- Purpose: the seat on a trolley's frame for a removable post with a warning light and a stop button.
- Datum: the post's axis; x to the right, y forwards.
- Below: the frame's top at its front left corner. One tube covers x = −66 to 4, the other y = −4 to 66; inside that corner is open air. The tubes' walls are 4 mm thick.
- Above: the post's foot plate, 132 square and 8 thick, with 9 mm holes at x, y = ±44. M8 × 16 screws come down through three of them; the one over open air stays empty.
- Two leads rise from the frame at x = y = −13, through a grommet with a 20 mm flange.
- Load: 300 N sideways, 670 mm up.
- Indoors, 20 a year.

Someone leaning on the post puts 300 × 0.67 = 201 N m on the seat, about 2.3 kN on screws 88 mm apart. An M8 thread in the tube's 4 mm wall would hold that, since it yields at about 9 kN. But tightening an 8.8 screw fully pulls about 17 kN, so the pad supplies the depth.

It is 10 mm S235 plate, laser cut and welded to both tubes. The screws reach 8 mm into it, one diameter, and stop 2 mm short of the tube below.

At 112 mm square the pad ends 10 mm inside the foot plate and 10 mm inside the frame's outer edges, which leaves room for a weld bead. All four M8 holes are tapped, though only three are used. The 21 mm hole at x = y = −13 goes over the grommet's flange, so the leads pass straight up.

The model, in FreeCAD:

```python
"""Beacon pad."""

import FreeCAD as App
import Part
from FreeCAD import Vector

BEACON_FOOT_HOLES = 88
POST_PAD, POST_PAD_T = 112, 10
POST_CABLE_HOLE, POST_CABLE_SHIFT = 21, 13


def grid(length, width):
    return [(i * length / 2, j * width / 2) for i in (-1, 1) for j in (-1, 1)]


POST_HOLE_GRID = grid(BEACON_FOOT_HOLES, BEACON_FOOT_HOLES)
POST_PAD_HOLES = [Part.makeCylinder(8 / 2, POST_PAD_T, Vector(x, y, 0)) for x, y in POST_HOLE_GRID]


def post_plate(size, t, corner):
    plate = Part.makeBox(size, size, t, Vector(-size / 2, -size / 2, 0))
    upright = [e for e in plate.Edges if abs(e.CenterOfMass.z - t / 2) < 1e-6]
    plate = plate.makeFillet(corner, upright)
    cable_hole = Part.makeCylinder(POST_CABLE_HOLE / 2, t, Vector(-POST_CABLE_SHIFT, -POST_CABLE_SHIFT, 0))
    return plate.cut(cable_hole)


pad = post_plate(POST_PAD, POST_PAD_T, 5).cut(POST_PAD_HOLES)

result = pad
Part.show(result)
```
